Outer skin of a suction pool cleaner; 60,000 a year. Datum: centre line, y to the tail, z up from the pool floor.

- Lower edge meets the bumper: z 48 at the nose, 88 at the tail, 292 mm wide. Bumper screws, 4.2 mm: (±58, −126, 44), (±119, 100, 82).
- Upper edge meets the cover, z 98 to 168. Cover screws, 3.5 mm: (±102, 26, 182), (±103, 68, 191). Two front tabs: x ±42, y −141.
- Top panel: 3.5 mm screws at (±66, −12) and (±42, 88), z 173.
- Upper body deck, z 150: 4.2 mm screws at (±85, −23), (±58, 104); 8.1 mm hole and slot at (±85, 45).
- Gear pins, 4 mm: (0, 74), (29.3, 67.8), (51.4, 47.4). Pin tops z 166.5, 168.5, 171.4; gear tops 156.5, 163, 169.
- A 57 mm rotating cone passes at (0, 6). Under the roof it carries a 121 mm gear, z 164 to 168, and a 70 mm ring, top z 169.5. The roof must keep the hose from pulling it out.

A handle lift pulls 130 N on each rear cover screw. Expect sun, chlorine and salt.

Sun and pool water call for ASA. At this volume it is injection moulded, parted along the lower edge, with a 3.2 mm wall.

The flat roof at z 173 is the base for everything inside. Posts hang from it to the deck screws, and from the slopes round it to the bumper screws. The long bumper posts are cored from above so that they don't sink. Four hollow towers rise to the cover's screws, which enter from below and stay out of sight.

Three 8 mm bosses end 0.3 mm above the gears. They hold the gears down, and their 4.15 mm holes support the pin ends. The longest pin enters its boss by 9.7 mm, so two dowels reach 13 mm below the deck face at full size, with a tapered nose beyond. They find the upper body before any pin arrives.

The cone passes through a 59 mm hole, 1 mm clear all round. The roof's underside, 0.3 mm above the cone's wider ring, holds the cone down. A 44 × 18 mm opening in the roof lets air out.

CAD program (build123d, mm):

```python
"""Shell."""

from functools import cache
from math import acos, atan2, cos, degrees, dist, radians, sin, tan
from build123d import *

WALL = 3.2
DRAFT = 0.6
PLAY = 0.3
LEAD = 0.8  # the lead-in of a bore, peg or shaft end
SCREW_PILOT = 3.3
SMALL_CLEAR = 4
POST_D, POST_CORE, POST_GRIP = 9.5, 5.2, 19
WAIST = [(0, -156, 48), (52, -154, 48), (90, -148, 52), (122, -128, 56), (137, -76, 59), (142, -14, 68), (146, 41, 78), (146, 74, 83),
         (145, 93, 86), (141, 116, 88), (127, 141, 88), (108, 153, 88), (85, 159, 88), (45, 164, 88), (0, 164, 88)]  # bumper to shell
SEAM = [(0, -147, 98), (47, -144, 99), (74, -134, 100), (93, -107, 109), (110, -67, 125), (121, -16, 141), (127, 41, 157), (129, 74, 165),
        (135, 91, 168), (130, 112, 168), (114, 134, 168), (97, 147, 168), (79, 154, 168), (43, 160, 168), (0, 160, 168)]  # shell to cover
CREASE = [(0, -143.5, 108.5), (34, -140.5, 110.5), (62, -131.5, 116.5), (80, -115, 128), (89, -84, 151),
          (95, -42, 177), (101, 15, 199), (103, 55, 207), (103, 77, 212), (99, 93, 216),
          (92, 102, 219), (83, 108, 221), (69, 113, 225), (38, 118, 228), (0, 118, 230)]  # flank to hood
WINDOW = [(0, -77, 175), (35, -75, 175), (59, -68, 177), (76, -60, 180), (85, -45, 186), (90, -17, 195), (92, 17, 199), (94, 46, 201),
          (94, 62, 205), (92, 79, 209), (86, 91, 211), (78, 97, 214), (65, 102, 217), (35, 107, 221), (0, 107, 222)]  # hood to top panel
ROOF = [(0, -59), (35, -57), (62, -50), (81, -37), (95, -16), (105, 11), (111, 46), (114, 72),
        (115, 88), (113, 104), (101, 121), (88, 131), (70, 139), (40, 145), (0, 145)]  # the shell's flat roof under the cover
ROOF_Z, ROOF_SHOULDER = 173, (34, 67, 70)
SHOULDER = [(44, 53, 67), (44, 53, 67), (42, 55, 67), (38, 58, 67), (34, 62, 67), (32, 64, 67), (30, 66, 67), (24, 69, 68),
            (20, 74, 68), (22, 96, 82), (10, 104, 93), (33, 118, 100), (8, 130, 100), (8, 130, 100), (8, 130, 100)]
SWAGE = [(26, 0, 0), (26, 0, 0), (24, 0, 0), (21, 0.3, 0.3), (30, 2, 3), (50, 3.5, 2), (75, 5.5, 0.5), (88, 6, 0),
         (90, 0, 0), (90, 0, 0), (90, 0, 0), (90, 0, 0), (90, 0, 0), (90, 0, 0), (90, 0, 0)]
CROWN = [(4, 6, 166), (4, 6, 166), (4, 5.5, 168), (4, 5, 171), (3, 4, 175), (3, 2, 175), (2, 1, 175), (1, 0, 175),
         (1, 0, 175), (1, 0, 175), (1, 0, 175), (1, 0, 175), (0, 0, 175), (0, 0, 175), (0, 0, 175)]
SWAGE_RISE = 0.05
TABS, TAB_FOOT = [((38 * side, -141.7), (46 * side, -140.4)) for side in (1, -1)], 96.6
BUMPER_SCREWS = [(58, -126, 44), (119, 100, 82)]
COVER_SCREWS = [(102, 26, 182), (103, 68, 191)]
PANEL_SCREWS = [(66, -12), (42, 88)]
SHELL_SCREWS = [(85, -23), (58, 104)]
SHELL_DOWEL, DOWEL_D, DOWEL_REACH = (85, 45), 8, 13
DECK_Z = 150
THROAT_Y = 6
CONE_SKIRT_R = 28.5
PINION = 12
WHEEL = 48
CONE_TEETH = 120
STEER_MODULE = 1
STEER_Y = 74
STEER_FLOOR = 115
STEER_PIN = 4
GEAR_Z = DECK_Z + 1
GEAR_STEP = 6
GEAR_FACE = 5
SPINDLE_PINS_Z, SPINDLE_PIN_LENGTH = (148.5, 151.4), 20
STEER_PIN_Z, STEER_PIN_LENGTH, STEER_TOP = STEER_FLOOR + 1.5, 50, GEAR_Z + GEAR_FACE + 0.5
STEER_GAP = STEER_MODULE * (PINION + WHEEL) / 2
CONE_GAP = STEER_MODULE * (PINION + CONE_TEETH) / 2
FIRST_SPINDLE_ANGLE = -12
UP = Vector(0, 0, 1)


def polar(r, angle, centre=(0, 0)):
    return centre[0] + r * cos(radians(angle)), centre[1] + r * sin(radians(angle))


def bearing_of(a, b):
    return degrees(atan2(b[1] - a[1], b[0] - a[0]))


def box(x0, x1, y0, y1, r=0):
    return [(x0, y0, r), (x1, y0, r), (x1, y1, r), (x0, y1, r)]


def strip(a, b, width):
    way = bearing_of(a, b)
    return [polar(width / 2, way + side, end) for end, side in ((a, -90), (b, -90), (b, 90), (a, 90))]


def paired(spots):
    """Each place on the right, and its twin on the left."""
    return [(side * x, *rest) for x, *rest in spots for side in (1, -1)]


def whole(half):
    """A symmetric outline from its right half."""
    return [*half, *[(-x, *rest) for x, *rest in reversed(half) if x]]


def outline(corners, inset=0):
    """Sketch of a polygon; a corner is (x, y) or (x, y, radius)."""
    corners = [(Vector(c[0], c[1]), c[2] if len(c) > 2 else 0) for c in corners]
    if sum(a.cross(b).Z for (a, _), (b, _) in zip(corners, corners[1:] + corners[:1])) < 0:
        corners.reverse()
    arcs = []
    for k, (point, radius) in enumerate(corners):
        come, go = (point - corners[k - 1][0]).normalized(), (corners[(k + 1) % len(corners)][0] - point).normalized()
        bend = atan2(come.cross(go).Z, come.dot(go))
        inward = UP.cross(come + go).normalized()
        point += inward * (inset / cos(bend / 2))
        hand = 1 if bend > 0 else -1
        radius = max(radius - hand * inset, 0) if radius else 0
        reach = radius * abs(tan(bend / 2))
        arcs.append((point - come * reach, point + inward * (hand * radius * (1 / cos(bend / 2) - 1)), point + go * reach))
    edges = []
    for arc, following in zip(arcs, arcs[1:] + arcs[:1]):
        if (arc[0] - arc[2]).length > 1e-6:
            edges.append(Edge.make_three_point_arc(*arc))
        edges.append(Edge.make_line(arc[2], following[0]))
    return Face(Wire(edges))


def prism(corners, z0, z1, inset=0, draft=DRAFT):
    """The outline at z0, extruded to z1 and narrowing by the draft."""
    sketch, rise = outline(corners, inset), UP * abs(z1 - z0)
    solid = Solid.extrude_taper(sketch, rise, draft) if draft else Solid.extrude(sketch, rise)
    return Pos(0, 0, z0) * (solid if z1 > z0 else solid.mirror(Plane.XY))


def taper(spot, d, root, tip, draft=DRAFT):
    """A round of diameter d at its tip that widens to its root by the draft."""
    plane, height = Plane((spot[0], spot[1], root), x_dir=(1, 0, 0), z_dir=(0, 0, tip - root)), abs(tip - root)
    return Solid.make_cone(d / 2 + height * tan(radians(draft)), d / 2, height, plane) if draft else Solid.make_cylinder(d / 2, height, plane)


def feature(solids, within, mode):
    add((Compound(solids) & within).solids() if within else solids, mode=mode)


def pocket(corners, mouth, floor, inset=0, draft=DRAFT, within=None):
    feature([prism(corners, mouth, floor, inset, draft)], within, Mode.SUBTRACT)


def boss(spots, d, root, tip, draft=DRAFT, within=None):
    feature([taper(spot, d, root, tip, draft) for spot in spots], within, Mode.ADD)


def hole(spots, d, mouth, floor, draft=0):
    feature([taper(spot, d, mouth, floor, draft) for spot in spots], None, Mode.SUBTRACT)


def lead_in(spots, d, mouth, way):
    """The chamfer of a bore that runs up (1) or down (-1) from its mouth."""
    hole(spots, d, mouth, mouth + way * LEAD, 40)


def lathe(profile, centre=(0, 0), mode=Mode.ADD):
    """A section (r, z), revolved about an upright axis."""
    return revolve(Pos(*centre) * (Plane.XZ * outline(profile)), Axis((*centre, 0), UP), mode=mode)


def spread(half, mirrored=False):
    """The closed B-spline of a row of poles, at two points to a span."""
    poles = [Vector(p) for p in (whole(half) if mirrored else half + half[-2:0:-1])]
    weights = [((1 - t) ** 3, 3 * t ** 3 - 6 * t * t + 4, 3 * t * (1 + t - t * t) + 1, t ** 3) for t in (0, 0.5)]
    return [sum((poles[(k + j - 1) % len(poles)] * (w / 6) for j, w in enumerate(four)), Vector()) for k in range(len(poles)) for four in weights]


def ring(half):
    return spread(half, mirrored=True)


def heading(points):
    return [(points[(k + 1) % len(points)] - points[k - 1]).normalized() for k in range(len(points))]


def moved(points, out=0, up=0):
    """A ring moved outward in plan, and up."""
    return [p + way.cross(UP).normalized() * out + UP * up for p, way in zip(points, heading(points))]


def level(points, z):
    return [Vector(p.X, p.Y, z) for p in points]


def normals(band):
    out = []
    for k, points in enumerate(band):
        if len(band) > 2 and k in (0, len(band) - 1):
            step = 1 if k == 0 else -1
            climb = [(b * 4 - a * 3 - c) * step for a, b, c in zip(points, band[k + step], band[k + 2 * step])]
        else:
            climb = [b - a for a, b in zip(band[max(k - 1, 0)], band[min(k + 1, len(band) - 1)])]
        out.append([way.cross(rise).normalized() for way, rise in zip(heading(points), climb)])
    return out


def crowned(start, end, crowns, shares):
    """The ring that lies at shares of the way from start to end, on a surface that bulges by crowns per cent."""
    middle = [(a + b) / 2 for a, b in zip(start, end)]
    return [a + (b - a) * t + way.cross(b - a).normalized() * ((b - a).length * crown / 25 * t * (1 - t))
            for a, b, way, crown, t in zip(start, end, heading(middle), crowns, shares)]


def rounded(start, end, shoulders, count):
    """A band of rings from start to end that rounds a shoulder."""
    band = []
    for t in (k / (count - 1) for k in range(count)):
        band.append([])
        for a, b, s in zip(start, end, shoulders):
            corner = a + Vector((b.X - a.X) * s.X, (b.Y - a.Y) * s.X, (b.Z - a.Z) * s.Y) / 100
            near, far = a + (corner - a) * (s.Z / 100), b + (corner - b) * (s.Z / 100)
            band[-1].append(a * (1 - t) ** 3 + near * (3 * t * (1 - t) ** 2) + far * (3 * t * t * (1 - t)) + b * t ** 3)
    return band


def sunk(bands, depth, roofed=False):
    """The bands at a depth under their surface, mitred where they meet each other or a flat roof."""
    ways = [normals(band) for band in bands]
    beyond = [way[0] for way in ways[1:]] + [[UP] * len(bands[0][0]) if roofed else ways[-1][-1]]
    mitres = [ways[0][0], *([(a + b) / (1 + a.dot(b)) for a, b in zip(way[-1], after)] for way, after in zip(ways, beyond))]
    return [[[p - (n + (m0 - n0) * (1 - t) + (m1 - n1) * t) * depth for p, n, n0, n1, m0, m1 in zip(points, way[k], way[0], way[-1], first, last)]
             for k, points in enumerate(band) for t in [k / (len(band) - 1)]]
            for band, way, first, last in zip(bands, ways, mitres, mitres[1:])]


def spans(points):
    """A ring as the poles of cubic spans that meet smoothly."""
    at = lambda k: points[k % len(points)]
    handle = lambda k: ((at(k + 1) - at(k - 1)) * 8 - at(k + 2) + at(k - 2)) / 18
    return [[at(k), at(k) + handle(k), at(k + 2) - handle(k + 2), at(k + 2)] for k in range(0, len(points), 2)]


def through(*points):
    """The poles of the curve that passes through two, three or four evenly spaced points."""
    if len(points) == 3:
        a, b, c = points
        return [a, b * 2 - (a + c) / 2, c]
    if len(points) == 4:
        a, b, c, d = points
        return [a, (b * 18 - a * 5 - c * 9 + d * 2) / 6, (c * 18 - d * 5 - b * 9 + a * 2) / 6, d]
    return list(points)


def skinned(bands, lids=()):
    """The solid inside flat lids and bands of rings, each band lofted span by span."""
    faces = [Face.make_bezier_surface([through(*column) for column in zip(*span)]) for band in bands for span in zip(*map(spans, band))]
    faces += [Face(Wire([Edge.make_bezier(*span) for span in spans(points)])) for points in lids]
    return Solid(Shell(faces)).fix()


@cache
def cover_bands():
    crown, window = spread(CROWN), ring(WINDOW)
    flank = rounded(ring(SEAM), ring(CREASE), spread(SHOULDER), 7)
    hood = [crowned(ring(CREASE), window, [c.Y for c in crown], [t] * len(crown)) for t in (0, 0.5, 1)]
    return [flank[:4], flank[3:], hood, [window, window_wall([c.Z for c in crown])]]


def window_wall(heights, inset=0):
    """A ring on the cover's inner wall, which leans in by one degree."""
    window = ring(WINDOW)
    return [Vector(p.X, p.Y, z) - way.cross(UP).normalized() * (inset + (p.Z - z) * tan(radians(1)))
            for p, way, z in zip(window, heading(window), heights)]


@cache
def shell_bands():
    waist, seam, swage, crowns = ring(WAIST), moved(ring(SEAM), up=-PLAY), spread(SWAGE), [c.X for c in spread(CROWN)]

    def side(shares, proud):
        points = crowned(waist, seam, crowns, shares)
        return [p + way.cross(UP).normalized() * d for p, way, d in zip(points, heading(points), proud)]

    belt = [side([s.X / 100 * t for s in swage], [s.Y * t for s in swage]) for t in (0, 0.5, 1)]
    field = [side([(s.X / 100 + SWAGE_RISE) * (1 - t) + t for s in swage], [-s.Z * (1 - t) for s in swage]) for t in (0, 0.5, 1)]
    ledge = [p - n * (WALL + 1) for p, n in zip(seam, normals(cover_bands()[0])[0])]
    dome = rounded(ledge, level(ring(ROOF), ROOF_Z), [Vector(ROOF_SHOULDER)] * len(ledge), 4)
    return [belt, [belt[-1], field[0]], field, [seam, ledge], dome]


STEER_AT, CONE_AT = (0, STEER_Y), (0, THROAT_Y)
FIRST_SPINDLE = polar(STEER_GAP, FIRST_SPINDLE_ANGLE, STEER_AT)
SPAN = dist(FIRST_SPINDLE, CONE_AT)
SPINDLES_APART = degrees(acos((SPAN ** 2 + CONE_GAP ** 2 - STEER_GAP ** 2) / (2 * SPAN * CONE_GAP)))
SPINDLES = [FIRST_SPINDLE, polar(CONE_GAP, bearing_of(CONE_AT, FIRST_SPINDLE) - SPINDLES_APART, CONE_AT)]

bands = shell_bands()
lining, middle = sunk(bands, WALL, roofed=True), sunk(bands, WALL / 2, roofed=True)
skirt = level(middle[0][0], 0)
inside = skinned([[skirt, middle[0][0]], *middle], [skirt, middle[-1][-1]])
with BuildPart() as shell:
    add(skinned([*bands, *lining, [bands[0][0], lining[0][0]]], [bands[-1][-1], lining[-1][-1]]))
    # posts for the bumper, and bosses for the upper body
    posts = paired(BUMPER_SCREWS)
    feature([taper((x, y), POST_D + 1, ROOF_Z, z) for x, y, z in posts], inside, Mode.ADD)
    add([taper((x, y), POST_CORE + 1, ROOF_Z + 1, z + POST_GRIP - 4) + taper((x, y), SCREW_PILOT, z, z + POST_GRIP, 0) for x, y, z in posts],
        mode=Mode.SUBTRACT)
    boss(paired(SHELL_SCREWS), POST_D, ROOF_Z - 1, DECK_Z)
    hole(paired(SHELL_SCREWS), SCREW_PILOT, DECK_Z, ROOF_Z - WALL)
    # two dowels find the upper body before the gears' pins reach their holes
    nose, r = DECK_Z - DOWEL_REACH, DOWEL_D / 2
    for spot in paired([SHELL_DOWEL]):
        lathe([(0, nose - 3), (r - 1.6, nose - 3), (r - 0.13, nose), (r + 0.22, ROOF_Z - 1), (0, ROOF_Z - 1)], spot)
    hole(paired([SHELL_DOWEL]), 3.6, ROOF_Z, nose + 1, DRAFT)
    # the roof lets the cone through and lets air out
    hole([(0, THROAT_Y)], 2 * (CONE_SKIRT_R + 1), ROOF_Z, ROOF_Z - WALL, DRAFT)
    pocket(box(-22, 22, 82, 100, 6), ROOF_Z, ROOF_Z - WALL)
    # it holds the steering turbine and the spindle gears down, and shuts their pins in
    wheel_tops = [STEER_TOP, GEAR_Z + 2 * GEAR_STEP, GEAR_Z + 3 * GEAR_STEP]
    pin_tops = [STEER_PIN_Z + STEER_PIN_LENGTH, *(z + SPINDLE_PIN_LENGTH for z in SPINDLE_PINS_Z)]
    for spot, wheel_top, pin_top in zip([STEER_AT, *SPINDLES], wheel_tops, pin_tops):
        boss([spot], 8, ROOF_Z - 1, wheel_top + PLAY)
        hole([spot], STEER_PIN + 0.15, wheel_top + PLAY, pin_top + PLAY)
        lead_in([spot], STEER_PIN + 0.15, wheel_top + PLAY, 1)
    hole([STEER_AT, SPINDLES[0]], 4, ROOF_Z, ROOF_Z - 2.5)
    hole(paired(PANEL_SCREWS), SMALL_CLEAR, ROOF_Z + 1, ROOF_Z - WALL - 1, DRAFT)
    # hollow towers carry the cover's screws
    towers = paired(COVER_SCREWS)
    add([taper((x, y), 11, ROOF_Z - 2.5, z) for x, y, z in towers])
    add([taper((x, y), 7.4, 165, z - WALL) + taper((x, y), SMALL_CLEAR, z - WALL - 1, z) for x, y, z in towers], mode=Mode.SUBTRACT)
    add([prism(strip(*[(x, y - 1.5) for x, y in tab], 5), TAB_FOOT + 3.5, TAB_FOOT - PLAY, -0.5, 3) for tab in TABS], mode=Mode.SUBTRACT)

result = shell.part
```
